A tube rack slides by hand over the floor of a laboratory machine. We need the leg for its two rear corners: 200 a year. It carries the rack, locates it when pushed home and stops it tipping when partly drawn out.

Take heights from the floor, and distances from the leg's axis.

- The rack plate's underside is at 8.5 mm. The plate is 6 mm thick, with an M3 thread right through on the axis and free space above.
- On the outer side, a fixed ledge starts 3.7 mm from the axis and fills heights 2.2 to 8.4 mm. The leg must catch under it. The wall behind is 7 mm from the axis.
- At home, the leg rests in an upright 90° vee whose two flanks are each 6 mm from the axis. The vee starts at the floor and is 7 mm high.

Loads are 30 N down, or 10 N up at the ledge. Expect spills and wiping.

Three jobs at different heights suggest one stepped, round part. I turn it from 303 stainless, which cuts cleanly and stands the wiping, and passivate it.

A heel 12 mm across fits the vee's flanks in any rotation, so the thread's end position does not matter. It reaches 2.3 mm under the ledge and clears the wall by 1 mm. At 2 mm thick it runs 0.2 mm below the ledge. The 5 mm shank passes the ledge with 1.2 mm to spare.

The M3 stud is 7.5 mm long, so it passes right through the plate. A relief 2.3 mm across and 1.3 mm long lets the shoulder seat flat. It is also the weakest section: 10 N at the heel's edge gives 60 N mm, or about 50 MPa, even if the shoulder gives no support. That is low for this steel.

The sole has a 0.7 mm chamfer, so no sharp edge scrapes the floor.

The part in CadQuery (millimetres):

```python
"""Rear leg. Its heel runs under the fixed ledge"""

import cadquery as cq

LEG_D = 5
LEG_H = 8.5
LEG_STUD = 7.5
HEEL_D = 12
HEEL_T = 2

LEG_RELIEF_D, LEG_RELIEF_W, LEG_EDGE, SOLE_EDGE = 2.3, 1.3, 0.4, 0.7


def make_rack_leg():
    return (
        cq.Workplane("XY")
        .circle(LEG_D / 2)
        .extrude(LEG_H)
        .faces(">Z")
        .workplane()
        .circle(LEG_RELIEF_D / 2)
        .extrude(LEG_RELIEF_W)
        .faces(">Z")
        .workplane()
        .circle(3 / 2)  # M3
        .extrude(LEG_STUD - LEG_RELIEF_W)
        .faces(">Z")
        .edges()
        .chamfer(LEG_EDGE)
    )


leg = make_rack_leg()
heel = (
    cq.Workplane("XY")
    .circle(HEEL_D / 2)
    .extrude(HEEL_T)
    .faces("<Z")
    .edges()
    .chamfer(SOLE_EDGE)
    .faces(">Z")
    .edges()
    .chamfer(LEG_EDGE)
)

result = heel.union(leg)
```
